Background: a wide plastic hood covers the cutting deck of a robotic mower. Its rear edge needs a support that reaches far out to both sides.

Requirements, measured from the machine's centre line and from the top of the rails:

- Two steel rails, 38 mm wide, run fore and aft at 181 mm to each side. The support rests on top of them; welding is allowed.
- The hood's underside lies 30 mm above the rails. Spacers fill whatever gap remains.
- Four M6 screws come down through the hood at 290 and 520 mm to each side. They must be removable from above, with no access to a nut.
- The hood ends 600 mm out.
- A person may lean on the hood with 300 N at an outer screw.
- Wet grass and hosing.
- One a machine, 300 a year.

The part is a straight beam that overhangs its rails, so a length of square tube will do: S235, 25.4 mm with a 2.7 mm wall, sawn square at 1,090 mm. It leaves about 5 mm under the hood for spacers.

Leaning on an outer screw bends it over the rail's edge, 320 mm inboard. That is 300 × 0.32 = 96 N m. The section modulus, with the tube's rounded corners, is about 1,580 mm³, so the stress is near 60 MPa, a quarter of yield.

The wall is too thin for a good M6 thread and the inside can't be reached. Four 9 mm holes in the top wall therefore take rivet nuts. Each hole goes through that one wall only, so the lower wall stays whole. The ends stop 25 mm beyond the outer screws and 55 mm inside the hood's edge. The holes are masked when the welded frame is powder coated.

The model, in build123d:

```python
"""Hood bow. x runs across the machine from its centre line; z = 0 is the tube's axis, 12.7 mm above the rails."""

import math
from build123d import *

TUBE_WALL = 2.7
BOW = 25.4  # square tube under the wing hood
RIVET_NUT = 9  # hole for an M6 rivet nut
SIDES = (-1, 1)
Z = Vector(0, 0, 1)


def sin(degrees):
    return math.sin(math.radians(degrees))


def cos(degrees):
    return math.cos(math.radians(degrees))


BOW_Y = 545
WING_SCREWS_Y = (290, 520)


def drill(points, way, d, depth):
    """Holes in the part being built."""
    add([Solid.make_cylinder(d / 2, depth, Plane(origin=Vector(p), z_dir=Vector(way))) for p in points], mode=Mode.SUBTRACT)


def tube(w, h, x0, x1, mitres=(0, 0), wall=TUBE_WALL):
    """Rectangular tube along x, w across y and h high; a mitre moves its end by tan x y."""
    with BuildPart() as body:
        with BuildSketch(Plane.YZ.offset(x0 - w)):
            RectangleRounded(w, h, wall + 0.5)
            RectangleRounded(w - 2 * wall, h - 2 * wall, 0.5, mode=Mode.SUBTRACT)
        extrude(amount=x1 - x0 + 2 * w)
        for x, mitre, keep in ((x0, mitres[0], Keep.TOP), (x1, mitres[1], Keep.BOTTOM)):
            split(bisect_by=Plane(origin=(x, 0, 0), z_dir=(cos(mitre), -sin(mitre), 0)), keep=keep)
    return body.part


w = BOW
h = BOW
x0 = -BOW_Y
x1 = BOW_Y
holes = [(s * y, Z, RIVET_NUT) for y in WING_SCREWS_Y for s in SIDES]
mitres = (0, 0)

with BuildPart() as body:
    add(tube(w, h, x0, x1, mitres))
    for x, way, d, *high in holes:
        drill([Vector(x, way.Y * w / 2, way.Z * h / 2 + sum(high))], -way, d, TUBE_WALL + 0.4)

result = body.part
```
